- 4,000 a year are needed, two for each connecting tube of a laboratory still.
- **Job:** end the tube in a male joint that seals in a standard taper 24/40 socket and comes apart by hand.
- **Datum:** the plane of the socket's mouth, on the common axis. The socket is 24 mm there and narrows by 1 mm in 10 to 20 mm, 40 mm inside.
- **Tube:** its end face lies 6 mm outside the datum, 22 mm outside diameter and 18.4 mm bore, in clear borosilicate glass 3.3. The connection must be gas-tight. The tube is bent hot afterwards, with this part as the handle.
- **Clip:** a size 24 joint clip needs a ledge just outside the mouth.
- **Passage:** at least 16 mm.
- **Loads:** 46 N inward under vacuum; 40 N outward to free it; 1.82 N m bending, from 10 N across the tube's 182 mm span.
- **Environment:** solvent vapour, -20 to 230 °C; autoclave at 121 °C.

Because the tube is borosilicate 3.3 and the connection must be gas-tight, the cone is the same glass, butt-fused to it. The blank is tooled on a glass lathe and annealed. Its taper is ground only after the tube has been bent and annealed, so no flame can distort it. The blank carries 0.3 mm a side for this.

The outside follows the socket, 24 to 20 mm over 40 mm. The bore narrows from 18.4 to 17 mm at the tip, which leaves 1.5 mm of wall there before the edges are broken and clears the 16 mm passage. A 0.5 mm chamfer and a 0.3 mm rounded lip protect the tip from chipping.

Behind the taper a shoulder drops to 22 mm over 1.9 mm, with a 2 mm root radius, as the clip's ledge and the grinding tool's run-out. The short stem matches the tube, and the 1.82 N m bends it at 1,820/534 = 3.4 MPa.

CAD program (OpenSCAD, mm):

```openscad
// Joint cone. A hollow male joint, standing on its tip at z = 0; the datum, the socket's mouth, is at z = 40.

$fn = 96;

TUBE_D = 22;
WALL = 1.8;  // medium-wall stock
BORE = TUBE_D - 2 * WALL;
CONE_D = 24;
CONE_L = 40;
TAPER = 0.1;
TIP_D = CONE_D - TAPER * CONE_L;
TIP_BORE = 17;
TIP_CHAMFER = 0.5;
LIP_R = 0.3;  // fire-polished edge of the bore
SHOULDER_L = 1.2;  // a size 24 joint clip bears on this shoulder
ROOT_R = 2;
SEAM = 46;  // from the tip to the butt seam, which is fused while the cone is still an unground blank

tip = [TIP_D / 2, 0];
lip = [TIP_BORE / 2, 0];
root = [TUBE_D / 2, CONE_L + SHOULDER_L];
rim = [CONE_D / 2, CONE_L];
tube_end = [TUBE_D / 2, SEAM];
bore_end = [BORE / 2, CONE_L];

function unit(v) = v / norm(v);

// Corner p between its neighbours a and b, cut back by c along both edges
function chamfered(a, p, b, c) = [p + c * unit(a - p), p + c * unit(b - p)];

// Corner p between its neighbours a and b, as an arc of radius r
function filleted(a, p, b, r, steps = 16) =
    let (
        u = unit(a - p),
        v = unit(b - p),
        half = acos(u * v) / 2,
        centre = p + unit(u + v) * r / sin(half),
        from = p + u * r / tan(half) - centre,
        to = p + v * r / tan(half) - centre,
        start = atan2(from[1], from[0]),
        sweep = sign(cross(from, to)) * (180 - 2 * half)
    )
    [for (i = [0 : steps])
        let (t = start + sweep * i / steps)
        centre + r * [cos(t), sin(t)]];

module section() {
    polygon(concat(
        filleted(bore_end, lip, tip, LIP_R),
        chamfered(lip, tip, rim, TIP_CHAMFER),
        [rim],
        filleted(rim, root, tube_end, ROOT_R),
        [tube_end, [BORE / 2, SEAM], bore_end]
    ));
}

module cone() {
    rotate_extrude() section();
}

cone();
```
